On each end of a rover's 8 mm levelling bar sits a piece that holds a ball link; 100 are needed a year. The bar has a 3.3 mm cross hole, 6.5 mm from its end, level and square to the bar. The ball's centre lies 12.5 mm below the bar's axis and 3 mm beyond the bar's end; the ball is 8 mm wide, has an M3 screw through it parallel to the bar, and stands off this piece by a 3 mm spacer on its inboard side. In a landing the link lifts with 33 N and pushes with 75 N, level and square to the bar, so it also tries to twist the piece round the bar.

The twist decides the joint: 75 N × 12.5 mm = 0.94 N m. A plain grip on a smooth bar could slip, so an M3 screw goes through piece and bar. It presses on the printed walls with about 16 MPa, the highest stress in the piece, which PETG stands for a short shock.

The socket is 8.2 mm in a 13 mm round body, 15 mm deep, and a 2 mm end wall sets the bar's depth. Small flats on both sides seat the screw's head and nut.

Below hangs a lug, 10 mm wide and 11 mm long, with the ball's screw through it. Its length gives the screw a long grip, so clamping keeps ball and spacer square.

The piece is printed standing on the face that the bar enters. Its layers then lie square to the bar, and the link's push runs along them.

The part in CadQuery (millimetres):

```python
"""Bar end. The bar enters along +Y at y = 0."""

import cadquery as cq

SHAFT_D = 8
LEAD_IN = 0.5
SOCKET_PLAY = 0.2
CROSS_HOLE_D = 3.3
BAR_L, BAR_END_Y, BAR_END_D, BAR_END_L, BAR_CROSS = 226, 98, 13, 17, 8.5
BAR_LUG_W, BAR_LUG_L, BAR_LUG_Z, BAR_FLAT, BAR_EDGE_R = 10, 11, -12.5, 6, 0.8


def seat(d, depth):
    """A bore with a lead-in chamfer."""
    return (
        cq.Workplane("XY")
        .polyline(
            [
                (0, 0),
                (d / 2 + LEAD_IN, 0),
                (d / 2, LEAD_IN),
                (d / 2, depth),
                (0, depth),
            ]
        )
        .close()
        .revolve(360, (0, 0), (0, 1))
    )


end = (
    cq.Workplane("XZ")
    .center(0, BAR_LUG_Z / 2 - 2.5)
    .rect(BAR_LUG_W, 5 - BAR_LUG_Z)
    .extrude(-BAR_LUG_L)
    .edges("|Y")
    .fillet(3)
    .faces(">Y")
    .edges()
    .fillet(BAR_EDGE_R)
)
end = (
    end.union(cq.Workplane("XZ").circle(BAR_END_D / 2).extrude(-BAR_END_L))
    .faces(">Y")
    .edges()
    .fillet(BAR_EDGE_R)
)
end = end.cut(seat(SHAFT_D + SOCKET_PLAY, BAR_L / 2 - BAR_END_Y))
end = end.cut(
    cq.Workplane("YZ", origin=(0, BAR_CROSS, 0))
    .circle(CROSS_HOLE_D / 2)
    .extrude(BAR_END_D / 2 + 1, both=True)
)
for e in (-1, 1):
    end = end.cut(
        cq.Workplane("YZ", origin=(e * BAR_FLAT, BAR_CROSS, 0))
        .circle(7 / 2)
        .extrude(e * 2)
    )  # spot faces
end = end.cut(
    cq.Workplane("XZ", origin=(0, 0, BAR_LUG_Z))
    .circle(CROSS_HOLE_D / 2)
    .extrude(-BAR_LUG_L)
)

result = end
```
